Cable leaving a hand-cranked reel must not rub on the edges of the side plates. Pairs of rods across the front and back of the reel guide it.

- The seats in the two side plates are 230 mm apart, each 10 mm across.
- An M3 × 10 screw passes 3 mm of plate on the rod's axis at each end.
- The two rods of a pair are 21 mm apart, centre to centre, and a 4 mm cable with a soft jacket runs between them.
- With the crank at its limit the cable pulls with 73 N. It may turn square over the middle of a rod.
- The cable comes in wet with salt water and sand.
- 6,000 a year.

Sand on a wet cable would cut through anodising, so the rod is stainless 316, sawn from bright bar and passivated. The drawn surface is smooth enough for the jacket as it comes. It wouldn't stay so in 304, which pits where salt water dries on it, and pits wear the jacket. 316 resists the salt far better, and costs somewhat more.

A cable at 73 N that turns through 90° presses with 73 × √2 = 103 N. On 230 mm between free ends that is 5.9 N m, and in a 6 mm rod about 280 MPa. Soft-annealed 316 would bend, so the bar is bought cold drawn, with a yield of 350 MPa or more. The rod then springs by about 2 mm and comes back. An 8 mm rod would more than halve the stress, but weigh 91 g instead of 51. I accept 6 mm, which leaves a 15 mm gap for the cable.

Each end is tapped M3, 8 mm deep, for the 7 mm of screw that enters.

The part in CadQuery (millimetres):

```python
"""Guide rod."""

import math
import cadquery as cq

REEL_W = 246
PLATE_MOUTH = 8
ROD_D = 6  # cold-drawn stainless 316, yield 350 MPa or more, passivated


def tan(degrees):
    return math.tan(math.radians(degrees))


def drilled(length, d, depth, tap):
    """What a drill leaves in the top end of a length that is centred on z = 0: a hole to its full diameter's depth, with the drill's point. Threads are plain, at their major diameter."""
    r, major, tap_depth = d / 2, tap / 2, depth - 2
    return (
        cq.Workplane("XZ", origin=(0, 0, length / 2))
        .polyline([
            (0, 0.5),
            (major, 0.5),
            (major, -tap_depth),
            (r, -tap_depth),
            (r, -depth),
            (0, -depth - r / tan(59)),
        ])
        .close()
        .revolve(360, (0, 0, 0), (0, 1, 0))
    )


length = REEL_W - 2 * PLATE_MOUTH
end_hole = drilled(length, 2.5, 10, 3)

rod = (
    cq.Workplane("XY")
    .circle(ROD_D / 2)
    .extrude(length / 2, both=True)
    .cut(end_hole)
    .cut(end_hole.mirror("XY"))
)

result = rod
```
